This arm carries the right rear motor of a folding drone. Datum: fold axis, heights from the floor. Folded, it points forward; it opens through 115 degrees.

It turns on a post 4.8 mm thick near the top, between flat seats at heights 11.3 and 20, up to 6.9 mm from the axis. A spring's nose, inboard, stands 5.7 mm from the axis and yields 1.8 mm; it must hold the arm at both ends.

The motor's face is at height 17.4, 8.3 mm outboard and 87 mm forward: base 15.6 mm across and 2 mm thick, four M2 x 4 screws on a 9 mm circle. Thrust is 0.76 N; the motor's bell, 18.5 mm across, turns above 19.9, and blades sweep above 27.5. Its lead, three 0.9 mm cores with a 6.8 x 1.8 mm plug, leaves upward beside the post. A cover closes the arm from below and carries a lamp board, back at height 13.2, centred 7.7 outboard and 55 forward, which needs holding down. Two 1.4 x 5 mm thread-forming screws hold the cover, one 7.1 outboard and 29 forward, one 8 outboard and 70 forward; it meets their bosses at heights 10.5 and 11.7. 100,000 a year.

The leads need a way through and the arm must be light, so it is a hollow ABS beam, about 10 mm wide with 1.2 mm walls, moulded open below. The cover closes the channel once the wires are in.

Thrust puts 0.76 x 87 = 66 N mm on the pivot. The eye is 8.55 mm deep, so with 0.15 mm of end play the seats take that moment. Three 1 mm ribs and a spine tie the hub to the outer ring. The bore is tightest at the top, 0.15 mm over the post, and widens downward.

A lobe on the eye rises to 7.4 mm between the stops and pushes the spring back 1.7 mm. A chamfer under it moves the spring aside as the arm is dropped on. Windows 7.3 mm wide in the eye and the motor's seat pass the plug.

The seat is 2 mm thick, which with the motor's base uses the M2 x 4 screws fully. Two pins under the roof keep the lamp board down.

The part in FreeCAD (millimetres):

```python
"""Rear arm right."""

import math

import FreeCAD as App
import Part
from FreeCAD import Vector

WALL = 1.2
DRAFT = 1  # degrees
CORE_DRAFT = 0.6  # degrees, on the post and on ribs, bosses and pins
EDGE_BLEND = 0.6  # along the arms' shoulders
SMALL = 1.4  # thread-forming screws
PILOT = {SMALL: 1.1}
BOSS = {SMALL: 3.2}
REAR_SEAM = 20
POST_D, HUB_D, EYE_R = 5, 7.2, 6.2  # post and hub
POST_PLAY, BORE_DRAFT = 0.15, 1.3  # the bore bears at its top, so the detent spring tips the arm up onto the seats that thrust loads
END_PLAY = 0.1
LUG_TOP = 11.3
CAM_RAMP = [(1, 5.8), (10, 6.95), (20, 7.4)]  # degrees from either stop, radius
CAM_R, CAM_LEAD_R, CAM_LEAD_X = CAM_RAMP[-1][1], 5.4, 9  # a chamfer from this radius, round a centre so far inboard, pushes the leaf aside as the arm is put on
REAR = dict(opens=115, motor=(8.3, 87), cup_top=19.6, eye=(LUG_TOP + END_PLAY, REAR_SEAM - END_PLAY / 2), dogleg=54, inner=(1.6, 3.4), outer=(12.2, 13.3), elbow_r=5,
            keel=[(14.5, LUG_TOP + END_PLAY), (22, 8), (77, 9.6)], ridge=[(13, 0, 14, 19.7), (24, 3.9, 9.4, 21.4), (42, 4.3, 9.6, 21.2), (60, 4.6, 10.2, 20.5), (78, 4.6, 11.3, 19.5), (85, 4.6, 11.3, 19.4)],
            screws=[(7.1, 29), (8, 70)])
CUP_D, CUP_H, CUP_SINK, RIDGE_SLOPE = 19.6, 10, 2.2, 0.6
COVER_T = 1
COVER_SINK = 1.3
WEB_T = 2
PLUG_WAY, PLUG_WAY_R = (2.4, 7.3), 5.9  # windows that pass a motor's plug; the one in the eye reaches to this radius
EYE_RIBS, EYE_RIB_T, SPINE_L = (50, 90, 128), 1, 13  # ribs from hub to ring, in degrees from the dog-leg, and one along it
LAMP_AT = (7.7, 55)
LAMP_SEAT_Z = 2.4
LAMP_PEGS = (-10, 10)
LAMP_BOARD = (23.4, 4.4, 0.8)
LAMP_KEEPER_D = 2.2
MOTOR_BASE_D = 15.6
MOTOR_PCD = 9
MOTOR_SCREW = 2
BEARING_D = 4

UP = Vector(0, 0, 1)


def slope(degrees):
    return math.tan(math.radians(degrees))


def polar(r, degrees, x=0.0, y=0.0):
    return x + r * math.cos(math.radians(degrees)), y + r * math.sin(math.radians(degrees))


def outline(corners, inset=0.0):
    """A closed wire through corners (x, y) or (x, y, radius), moved inward by inset."""
    points = [Vector(c[0], c[1], 0) for c in corners]
    sense = math.copysign(1, sum(a.cross(b).z for a, b in zip(points, points[1:] + points[:1])))
    bends = []
    for k, corner in enumerate(corners):
        come = (points[k] - points[k - 1]).normalize()
        go = (points[(k + 1) % len(points)] - points[k]).normalize()
        turn = math.atan2(come.cross(go).z, come.dot(go))
        tip = points[k] + Vector(0, 0, sense).cross(come + go).normalize() * (inset / math.cos(turn / 2))
        r = max(corner[2] - inset * sense * math.copysign(1, turn), 0.15) if len(corner) > 2 else 0
        reach = r * math.tan(abs(turn) / 2)
        middle = tip + (go - come).normalize() * (r / math.cos(turn / 2) - r)
        bends.append((tip - come * reach, middle, tip + go * reach, r))
    edges = []
    for (a, middle, b, r), following in zip(bends, bends[1:] + bends[:1]):
        if r:
            edges.append(Part.Arc(a, middle, b).toShape())
        if (following[0] - b).Length > 1e-6:
            edges.append(Part.LineSegment(b, following[0]).toShape())
    return Part.Wire(edges)


def prism(corners, z0, z1, inset=0.0, draft=DRAFT):
    """The outline at z0, drawn to z1 and narrowing on the way by draft."""
    ends = ((z0, inset), (z1, inset + abs(z1 - z0) * slope(draft)))
    return Part.makeLoft([outline(corners, by).translated(Vector(0, 0, z)) for z, by in ends], True, True)


def box(x0, x1, y0, y1, z0, z1, r=0.0, draft=0.0):
    """A block on the rectangle at z0, with corner radius r, narrowing toward z1 by draft."""
    return prism([(x, y, r) if r else (x, y) for x, y in ((x0, y0), (x1, y0), (x1, y1), (x0, y1))], z0, z1, 0, draft)


def pegs(d, z0, z1, spots=((0, 0),), draft=0.0, seam=0):
    """A round of diameter d at z0 on each spot, narrowing toward z1 by draft, with its seam at so many degrees."""
    height = abs(z1 - z0)
    (low, r_low), (_, r_high) = sorted(((z0, d / 2), (z1, d / 2 - height * slope(draft))))
    rounds = []
    for x, y in spots:
        base = Vector(x, y, low)
        peg = Part.makeCone(r_low, r_high, height, base, UP) if draft else Part.makeCylinder(d / 2, height, base, UP)
        rounds.append(peg.rotated(base, UP, seam))
    return rounds


def across(corners, half=60):
    """A side view (y, z) drawn right through along x."""
    points = [Vector(-half, y, z) for y, z in corners]
    return Part.Face(Part.makePolygon(points + points[:1])).extrude(Vector(2 * half, 0, 0))


def even(rows, count):
    """Rows at even steps, on curves through the given rows that never overshoot them."""
    rates = [[(v - u) / (b[0] - a[0]) for u, v in zip(a, b)] for a, b in zip(rows, rows[1:])]
    slopes = [rates[0], *([2 * p * q / (p + q) if p * q > 0 else 0 for p, q in zip(a, b)] for a, b in zip(rates, rates[1:])), rates[-1]]
    out = []
    for i in range(count):
        s = rows[0][0] + (rows[-1][0] - rows[0][0]) * i / (count - 1)
        k = max(j for j in range(len(rows) - 1) if rows[j][0] <= s)
        h = rows[k + 1][0] - rows[k][0]
        t = (s - rows[k][0]) / h
        out.append([(1 + 2 * t) * (1 - t) ** 2 * a + t * (1 - t) ** 2 * h * p + t * t * (3 - 2 * t) * b + t * t * (t - 1) * h * q for a, b, p, q in zip(rows[k], rows[k + 1], slopes[k], slopes[k + 1])])
    return out


def arm_floor():
    return min(z for _, z in REAR["keel"])


def keel_z(y):
    """Height of an arm's underside."""
    line = [(-20, REAR["keel"][0][1]), *REAR["keel"], (120, REAR["keel"][-1][1])]
    (y0, z0), (y1, z1) = next((a, b) for a, b in zip(line, line[1:]) if a[0] <= y <= b[0])
    return z0 + (z1 - z0) * (y - y0) / (y1 - y0)


def above_keel(top=70):
    line = [(y, keel_z(y)) for y in (-20, *(y for y, _ in REAR["keel"]), 120)]
    return across([*line, (120, top), (-20, top)])


def arm_plan():
    """Eye, dog-leg and beam."""
    way, length = REAR["dogleg"], REAR["motor"][1] - 5
    inner, outer = REAR["inner"], REAR["outer"]
    behind = [polar(EYE_R * math.sqrt(2), way + turn) for turn in (135, -135)]
    elbows = [(x, y0 + (x - x0) * slope(way)) for (x0, y0), x in zip(behind, (inner[0], outer[0]))]
    return [(*behind[0], EYE_R), (*behind[1], EYE_R), (*elbows[1], REAR["elbow_r"]), (outer[1], length), (inner[1], length), (*elbows[0], 4)]


def arm_roof(drop=0.0):
    """All that lies under an arm's top: flat over the eye, then a ridge with sloping flanks."""
    sections = []
    low = arm_floor() - 8
    for y, x0, x1, z in even(REAR["ridge"], 12):
        x0, x1, z = x0 + drop / 4, x1 - drop / 4, z - drop
        corners = [(x0 - 8, low), (x1 + 8, low), (x1 + 8, z - 8 * RIDGE_SLOPE), (x1, z, 1.5), (x0, z, 1.5), (x0 - 8, z - 8 * RIDGE_SLOPE)]
        section = outline(corners)
        section.Placement = App.Placement(Vector(0, y, 0), App.Rotation(Vector(1, 0, 0), 90))
        sections.append(section)
    over_eye = Part.makeBox(40, REAR["ridge"][0][0] + 12, REAR["eye"][1] - drop - low, Vector(-12, -12, low))
    return Part.makeLoft(sections, True, False, False, 8).fuse(over_eye)


def cup(inset, z1):
    """The motor cup from under its rim up to z1."""
    z0 = REAR["cup_top"] - CUP_H - 1
    return pegs(CUP_D + 2 * (slope(DRAFT) - inset), z0, z1, [REAR["motor"]], DRAFT, seam=270)[0]


def beam(inset=0.0):
    """Eye, dog-leg and beam with blended shoulders, or the room inside them."""
    sunk = bool(inset)
    low = arm_floor()
    body = prism(arm_plan(), low - 1 - sunk, 50, inset - (1 + sunk) * slope(DRAFT)).common(arm_roof(inset))
    if not sunk:
        # upper edges of the side walls, past the eye
        walls = [f for f in body.Faces if f.BoundBox.ZMin < low - 0.5]
        shoulders = [e for f in walls for e in f.Edges
                     if e.BoundBox.ZMin > low + 5 and e.CenterOfMass.y > REAR["ridge"][0][0] and e.BoundBox.YLength > 0.1]
        body = body.makeFillet(EDGE_BLEND, shoulders)
    return body


def detent_cam():
    """The lobe of the eye that the detent spring rides over; at either stop the nose presses on a ramp."""
    a0, a1, ends = 180, 180 + REAR["opens"], []
    low, top = REAR["eye"]
    for z, by in ((low, 0), (top, (top - low) * slope(CORE_DRAFT))):
        up = [Vector(*polar(r - by, a0 + a), z) for a, r in CAM_RAMP]
        down = [Vector(*polar(r - by, a1 - a), z) for a, r in reversed(CAM_RAMP)]
        crest, root = (Vector(*polar(r - by, (a0 + a1) / 2), z) for r in (CAM_R, CAM_RAMP[0][1]))
        edges = [*Part.makePolygon(up).Edges, Part.Arc(up[-1], crest, down[0]).toShape(),
                 *Part.makePolygon(down).Edges, Part.Arc(down[-1], root, up[0]).toShape()]
        ends.append(Part.Wire(edges))
    return Part.makeLoft(ends, True, True)


def cam_lead():
    """What the chamfer takes off the eye's lower edge round the detent spring's nose. It runs out short of the plug's window."""
    z, out = REAR["eye"][0], CAM_R + 0.3
    return pegs(2 * (CAM_LEAD_X - CAM_LEAD_R + 0.2), z - 0.2, z + out - CAM_LEAD_R, [(-CAM_LEAD_X, 0)], 45, seam=180)[0]


def plug_way_at():
    return 180 + REAR["opens"] / 2


def plug_way():
    """The window through the lobe by which a motor's finished lead leaves the eye."""
    half = PLUG_WAY[1] / 2
    window = box(HUB_D / 2 - 0.6, PLUG_WAY_R, -half, half, REAR["eye"][1], REAR["eye"][0] - 0.1, 0.8, -CORE_DRAFT)
    return window.rotated(Vector(0, 0, 0), UP, plug_way_at())


def eye_ribs():
    (low, top), half = REAR["eye"], EYE_RIB_T / 2 + 0.04
    reaches = [(turn, (EYE_R - WALL / 2) / math.sin(math.radians(min(turn, 90))), low) for turn in EYE_RIBS] + [(0, SPINE_L, low + COVER_T + 0.2)]
    return [box(HUB_D / 2 - 0.4, reach, -half, half, top - WALL / 2, z, draft=CORE_DRAFT).rotated(Vector(0, 0, 0), UP, REAR["dogleg"] + turn) for turn, reach, z in reaches]


def motor_screws(x=0.0, y=0.0):
    return [polar(MOTOR_PCD / 2, a, x, y) for a in (45, 135, 225, 315)]


def lamp_plane():
    """The inner face of a rear arm's cover, from the lamp's middle, with x toward the motor."""
    x, y = LAMP_AT
    rise = keel_z(y + 1) - keel_z(y)
    turn = App.Rotation(Vector(1, 0, 0), math.degrees(math.atan(rise))) * App.Rotation(UP, 90)
    return App.Placement(Vector(x, y, keel_z(y) + COVER_T), turn)


def cover_seat(spot):
    """Height at which a cover screw's head bears."""
    return round(keel_z(spot[1]) + COVER_SINK, 1)


def arm_shell():
    (x, y), top, (eye_low, eye_top) = REAR["motor"], REAR["cup_top"], REAR["eye"]
    seat, web = top - CUP_SINK, top - CUP_SINK - WEB_T
    shell = cup(0, top)
    shell = shell.makeFillet(0.3, [e for e in shell.Edges if e.BoundBox.ZMin > top - 0.1])
    shell = shell.fuse(beam()).common(above_keel())

    # wire channel, motor seat and the room under it
    channel = beam(WALL).cut(pegs(CUP_D - 0.4, web, top + 2, [(x, y)], DRAFT)[0])
    shell = shell.cut([channel, cup(WALL, web)])
    shell = shell.cut(pegs(MOTOR_BASE_D + 1.2, seat, top + 2, [(x, y)], -DRAFT)
                      + pegs(BEARING_D + 0.4, web, seat, [(x, y)])
                      + pegs(MOTOR_SCREW + 0.2, web, seat, motor_screws(x, y)))
    shell = shell.cut(box(x - PLUG_WAY[1] / 2, x + PLUG_WAY[1] / 2, y - 7.6, y - 7.6 + PLUG_WAY[0], web - 0.5, seat + 0.5, 0.6))

    # detent cam, the lead's way out, and the hub with its ribs
    shell = shell.fuse(detent_cam()).removeSplitter()
    shell = shell.cut([plug_way(), cam_lead()])
    hub = pegs(HUB_D + 0.2, eye_top, eye_low, draft=CORE_DRAFT, seam=REAR["dogleg"] + EYE_RIBS[1])
    shell = shell.fuse(hub + eye_ribs()).removeSplitter()
    bore = POST_D - 2 * (eye_top - eye_low + END_PLAY + 1) * slope(CORE_DRAFT) + POST_PLAY
    shell = shell.cut(pegs(bore, eye_top, eye_low, draft=-BORE_DRAFT)[0])

    # bosses for the cover's screws, under the roof
    room = arm_roof(WALL / 2)
    for spot in REAR["screws"]:
        end = cover_seat(spot) + COVER_T
        shell = shell.fuse(pegs(BOSS[SMALL], end, end + 12, [spot], -CORE_DRAFT)[0].common(room))
        shell = shell.cut(pegs(PILOT[SMALL], end, end + 5, [spot])[0])

    # pins that keep the lamp's board and bar down on the cover
    for along in LAMP_PEGS:
        end = lamp_plane().multVec(Vector(along, 0, LAMP_SEAT_Z + LAMP_BOARD[2] + 0.03))
        shell = shell.fuse(pegs(LAMP_KEEPER_D, end.z, end.z + 12, [(end.x, end.y)], -CORE_DRAFT)[0].common(room))
    return shell.removeSplitter()


shape = arm_shell()

result = shape.rotated(Vector(0, 0, 0), UP, 180)
Part.show(result)
```
